A clockwork movement holds its tempo with an air vane, and this shaft drives it at up to 3,000 rpm with 0.9 N mm. Levels count forward from the back plate's inner face. The back plate is 1.2 mm thick with a 2.0 mm reamed hole; the front plate runs from 16.3 to 17.5 mm with a 2.5 mm reamed hole. A brass wheel of 82 teeth, module 0.4, profile shift -0.5, meshes between 9.6 and 10.6 mm, with its axis 18 mm away. The vane's hub has a 2.0 mm bore 21 mm long and begins at 18.3 mm; it is pressed on after the frame is closed, with this shaft supported at its back end. A brake pushes sideways on the hub with 2 N at 23.2 mm. Yearly need: 500, for dry rooms.

The centre distance fixes the pinion: 2 x 18 / 0.4 - 82 = 8 leaves. Shaft and pinion are one piece of C45 steel, turned and then hobbed. A shift of +0.5 matches the wheel and reduces undercut. The leaves run from 8.8 to 11.4 mm, 0.8 mm past the wheel on each side. Their root is 2.6 mm across, so the hob runs out over a 2.5 mm neck.

That neck would slip into the 2.5 mm front hole, so a 3.2 mm collar forms the shoulder there. End play is 0.3 mm. The pivots are 1.95 and 2.45 mm, each with 0.05 mm of play.

The hub seats against the front pivot's end on 2.02 mm. This seat is only 3 mm long, to limit the pressing force, which passes through the back pivot. The pivot's end face is 1.35 mm across, so that force must be tested.

CAD program (FreeCAD, mm):

```python
"""Fly arbor."""

from math import acos, cos, degrees, pi, radians, sin, tan

import FreeCAD as App
import Part
from FreeCAD import Vector

FLY_PINION = (0.4, 8, 0.5, 1.35)
PRESSURE_ANGLE, BACKLASH = 20, 0.05
FRAME_GAP = 16.3
PLATE_T = 1.2
SIDE_SHAKE, END_SHAKE, PIVOT_OUT, LEAD_IN = 0.05, 0.15, 0.4, 0.3
SHOULDER_LOW, SHOULDER_HIGH = END_SHAKE, FRAME_GAP - END_SHAKE
PIVOT_LOW = -PLATE_T - PIVOT_OUT
PIVOT = 2
FLY_FRONT = 2.5
LIGHT_PRESS = 0.02
FLY_ARBOR_D = 2.5
FLY_PINION_FROM, FLY_PINION_TO, FLY_COLLAR_D, FLY_COLLAR_L = 8.8, 11.4, 3.2, 0.8
FLY_BORE = 2
FLY_HUB_LEVEL = 18.3
FLY_SEAT_L = 3


def polar(radius, angle):
    return Vector(radius * cos(radians(angle)), radius * sin(radians(angle)), 0)


def turned(*steps):
    """Stepped shaft along z; a step is (diameter, from, to, chamfer at from, chamfer at to)."""
    points = [(0, steps[0][1])]
    for d, low, high, *chamfers in steps:
        a, b = chamfers or (0, 0)
        points += [(d / 2 - a, low)] + [(d / 2, low + a)] * bool(a) + [(d / 2, high - b)] * bool(b) + [(d / 2 - b, high)]
    points += [(0, steps[-1][2]), points[0]]
    section = Part.Face(Part.makePolygon([Vector(x, 0, z) for x, z in points]))
    return section.revolve(Vector(0, 0, 0), Vector(0, 0, 1), 360)


def tip_diameter(gear):
    module, teeth, _, addendum = gear
    return module * (teeth + 2 * addendum)


def gear_outline(gear):
    """Involute teeth, the first one centred on +x."""
    module, teeth, shift, _ = gear
    alpha, pitch = radians(PRESSURE_ANGLE), module * teeth / 2
    base, root, tip = pitch * cos(alpha), pitch - module * (1.25 - shift), tip_diameter(gear) / 2
    thickness = module * (pi / 2 + 2 * shift * tan(alpha)) - BACKLASH

    def half(r):
        roll = acos(min(base / r, 1))
        return degrees(thickness / 2 / pitch + tan(alpha) - alpha - tan(roll) + roll)

    start = max(base, root)
    flank = (start, (start + tip) / 2, tip)

    def tooth_side(mid, side):
        """Edges of one side of a tooth, from root to tip."""
        edges = []
        if root < base:
            edges.append(Part.makeLine(*(polar(r, mid + side * half(base)) for r in (root, base))))
        edges.append(Part.Arc(*(polar(r, mid + side * half(r)) for r in flank)).toShape())
        return edges

    edges = []
    for k in range(teeth):
        mid, step = 360 * k / teeth, 360 / teeth
        edges += tooth_side(mid, -1)
        edges.append(Part.Arc(*(polar(tip, mid + f * half(tip)) for f in (-1, 0, 1))).toShape())
        edges += reversed(tooth_side(mid, 1))
        edges.append(Part.Arc(polar(root, mid + half(start)), polar(root, mid + step / 2), polar(root, mid + step - half(start))).toShape())
    return Part.Face(Part.Wire(edges))


BACK_PIVOT = (PIVOT - SIDE_SHAKE, PIVOT_LOW, SHOULDER_LOW, LEAD_IN, 0)
FLY_NECK = (FLY_ARBOR_D, FLY_PINION_TO, SHOULDER_HIGH - FLY_COLLAR_L)  # the hob runs out here

below = turned(BACK_PIVOT, (FLY_ARBOR_D, SHOULDER_LOW, FLY_PINION_FROM))
above = turned(FLY_NECK, (FLY_COLLAR_D, FLY_NECK[2], SHOULDER_HIGH), (FLY_FRONT - SIDE_SHAKE, SHOULDER_HIGH, FLY_HUB_LEVEL),
               (FLY_BORE + LIGHT_PRESS, FLY_HUB_LEVEL, FLY_HUB_LEVEL + FLY_SEAT_L, 0, LEAD_IN))

pinion = gear_outline(FLY_PINION).extrude(Vector(0, 0, FLY_PINION_TO - FLY_PINION_FROM))
pinion.translate(Vector(0, 0, FLY_PINION_FROM))

result = pinion.fuse([below, above]).removeSplitter()
Part.show(result)
```
